At the rear of a robot joint's motor, one plate must support the shaft's sliding bearing, the holding brake (2 N m) and the encoder carrier. With z = 0 on the housing's seat and the brake at z = 6, the housing offers a Ø83 bore and four M4 on Ø95 at 45°; the 37 mm bearing, 7 wide, starts at z = −3 with a wave spring of 1 mm fitted height and 50 N behind it, and the motor's end winding, Ø52 to Ø79, reaches z = −1. The brake has three M3 on Ø56.5 at 60°, 180° and 300°; the carrier has two Ø2.5 pins on Ø72 at 90° and 270° and three M3 on that circle at 79.9°, 190.1° and 280.1°, and the motor's leads leave at 0°, 35 mm from the axis, with the 3.6 mm harness from the housing's side port passing just outside them. Yearly need: 400.

The bearing has to overlap the winding in length, which keeps the joint short. So the plate carries a 3 mm deep annular groove, Ø40.4 to Ø80, and the winding's end stands in it with 1 mm to spare.

Turned from 6061-T6, the plate is 6 mm thick, and a Ø82.96 spigot centres it in the housing. The bearing's bore is 37.02 mm, so the outer ring can slide under its spring. A 1 mm lip at the rear, bored to Ø33, backs the spring.

The brake's torque is small for its screws: 2 / (3 × 0.028) = 24 N each. All M3 threads and both pin holes go right through, which makes them simple to drill and ream.

A 13 mm wide slot is milled from 32 mm off the axis out through the rim. The leads can be laid in from the side instead of being threaded through a hole.

The model, in FreeCAD:

```python
"""Large brake plate. The rear bearing floats in it against the wave spring.
Here z = 0 is the housing's front face; the seat, the brief's z = 0, lies at z = 69."""

import FreeCAD as App
import Part
from FreeCAD import Vector
from math import asin, cos, degrees, radians, sin

SLIP = 0.04
LEAD_IN = 0.5
CLOSE = 0.02
CLEAR = {2: 2.4, 2.5: 2.9, 3: 3.4, 4: 4.5, 6: 6.6, 8: 9}
bearing_d, bearing_w = 37, 7
shaft_screw = 3
legs = (64, 80)
STATOR_STEP = 1
NEST = 3
SEAT_WALL = 1.7
PILLAR_ANGLES = (90, 180, 270)
LEG_SIDES = (-1, 1, 1)
LEG_SCREW = 6.3
LEAD_SLOT = 13

screw = 4
ring_end, hat_t = 30, 3
cap_t, spigot = 4, 6
stator_d, rotor_d, stack = 85, 50, 20
plate_d, plate_circle, brake_d = 102, 95, 63

hat_end = ring_end + hat_t
shoulder = hat_end + cap_t
iron_start = shoulder + spigot
iron_end = iron_start + stack
seat = iron_end + spigot
step_d, rear_bearing = stator_d - 2 * STATOR_STEP, seat - NEST
plate_end = rear_bearing + bearing_w + 2
plate_t = plate_end - seat
lead_r = (stator_d + rotor_d) / 4 + 1

UP = Vector(0, 0, 1)
DOWN = Vector(0, 0, -1)


def polar(r, angle, z=0):
    return Vector(r * cos(radians(angle)), r * sin(radians(angle)), z)


def spaced(count, first=0):
    return [first + k * 360 / count for k in range(count)]


def axial(circle, angles, z):
    return [polar(circle / 2, a, z) for a in angles]


def drill(spots, d, depth):
    return [Part.makeCylinder(d / 2, depth, at, DOWN) for at in spots]


def half_section(corners):
    """Corners (diameter, z) of a turned shape; a third number chamfers that corner."""
    spots = [Vector(c[0] / 2, 0, c[1]) for c in corners]
    points = []
    for i, c in enumerate(corners):
        at = spots[i]
        if len(c) == 3:
            for other in (spots[i - 1], spots[(i + 1) % len(spots)]):
                points.append(at + (other - at).normalize() * c[2])
        else:
            points.append(at)
    return Part.Face(Part.makePolygon(points + [points[0]]))


def turn(corners):
    return half_section(corners).revolve(Vector(0, 0, 0), UP, 360)


def ring(outer, inner, z0, z1):
    return turn([(inner, z0), (outer, z0), (outer, z1), (inner, z1)])


def plate_spots(z):
    return axial(plate_circle, spaced(4, 45), z)


def brake_spots(z):
    return axial(brake_d - 6.5, spaced(3, 60), z)


def carrier_spots(z):
    circle = sum(legs) / 2
    return axial(circle, [a + side * degrees(asin(2 * LEG_SCREW / circle)) for a, side in zip(PILLAR_ANGLES, LEG_SIDES)], z)


def carrier_dowels(z):
    return axial(sum(legs) / 2, PILLAR_ANGLES[::2], z)


def brake_plate_holes():
    return (drill(plate_spots(plate_end), CLEAR[screw], plate_t)
            + drill(brake_spots(plate_end) + carrier_spots(plate_end), shaft_screw, plate_t)
            + drill(carrier_dowels(plate_end), 2.5, plate_t))


def winding_groove():
    return step_d - 3, bearing_d + 2 * SEAT_WALL


def brake_plate_blank():
    spigot_d = step_d - SLIP
    floor = rear_bearing + bearing_w + 1
    return turn([(spigot_d, rear_bearing, 0.3), (spigot_d, seat), (plate_d, seat), (plate_d, plate_end, 0.3), (bearing_d - 4, plate_end),
                 (bearing_d - 4, floor), (bearing_d + CLOSE, floor), (bearing_d + CLOSE, rear_bearing, LEAD_IN)])


plate = brake_plate_blank()
plate = plate.cut(ring(*winding_groove(), rear_bearing, seat))

# The motor's leads and the harness pass through this slot
slot = Part.makeBox(40, LEAD_SLOT, plate_end - iron_end, Vector(lead_r - 3, -LEAD_SLOT / 2, iron_end))
slot = slot.makeFillet(3.2, [e for e in slot.Edges if e.BoundBox.ZLength > 1])
plate = plate.cut(slot)

for hole in brake_plate_holes():
    plate = plate.cut(hole)

result = plate.removeSplitter()
Part.show(result)
```
